The hollow foot of a bench-mounted robot arm needs a lid, fitted from below. It keeps splashes out of the wiring room above (IP54) and carries the supply connectors.

It lies against a machined ledge, 83 mm outside and 69 mm inside, with four M3 threads on a 76 mm circle at 45° to the axes. From the foot's centre, seen from above with x forward:
- power connector at (5.1, −10.9) mm
- signal connector at (−5.1, 10.9) mm
- M4 earth stud at (19.9, 9.3) mm

Both connectors have a 20 mm flange below the lid, an M16 thread 7 mm long and a 3 mm nut above. Pushing a plug home loads the lid with about 50 N. The stud needs bare metal. We build 1,000 a year.

This is a flat lid with seven holes, so I laser cut it from 5052 sheet and leave it bare for the earth stud.

At 1.5 mm thick, lid and nut use 4.5 of the connector's 7 mm of thread. The weakest section runs through both connector holes. Taken as a strip across the 69 mm opening, 50 N gives 50 × 69 / 4 = 860 N mm on 36 mm of remaining width, or 63 N/mm², about a third of the sheet's yield.

The disc is 82 mm across, which leaves 0.5 mm all round in its seat. Connector holes are 16.3 mm, the stud's 4.5 mm and the screws' 3.4 mm. Inside the screw holes 1.8 mm of ledge remains, enough for an unbroken bead of flange sealant. That does without a groove or a separate gasket.

The model, in build123d:

```python
"""Base plate. Closes the base, bedded on flange sealant, and carries the two inlets and the earth stud"""

from build123d import *

CLEAR = {2.5: 2.9, 3: 3.4, 4: 4.5, 5: 5.5, 6: 6.6}
BASE_PLATE_D, BASE_PLATE_T, BASE_PLATE_PCD, BASE_PLATE_SCREWS = 82, 1.5, 76, 4
INLET_D = 16
INLET_SPACING = 24
EARTH_STUD_R = 22
NOTCH_ANGLE = 205
POWER_INLET, SIGNAL_INLET = (Rot(0, 0, NOTCH_ANGLE) * Pos(0, side * INLET_SPACING / 2, 0) for side in (1, -1))
EARTH_STUD = Rot(0, 0, NOTCH_ANGLE) * Pos(-EARTH_STUD_R, 0, 0)

with BuildPart() as part:
    with BuildSketch():
        Circle(BASE_PLATE_D / 2)
        with Locations(POWER_INLET, SIGNAL_INLET):
            Circle(INLET_D / 2 + 0.15, mode=Mode.SUBTRACT)
        with Locations(EARTH_STUD):
            Circle(CLEAR[4] / 2, mode=Mode.SUBTRACT)
        with PolarLocations(BASE_PLATE_PCD / 2, BASE_PLATE_SCREWS, 45):
            Circle(CLEAR[3] / 2, mode=Mode.SUBTRACT)
    extrude(amount=BASE_PLATE_T)

result = part.part
```
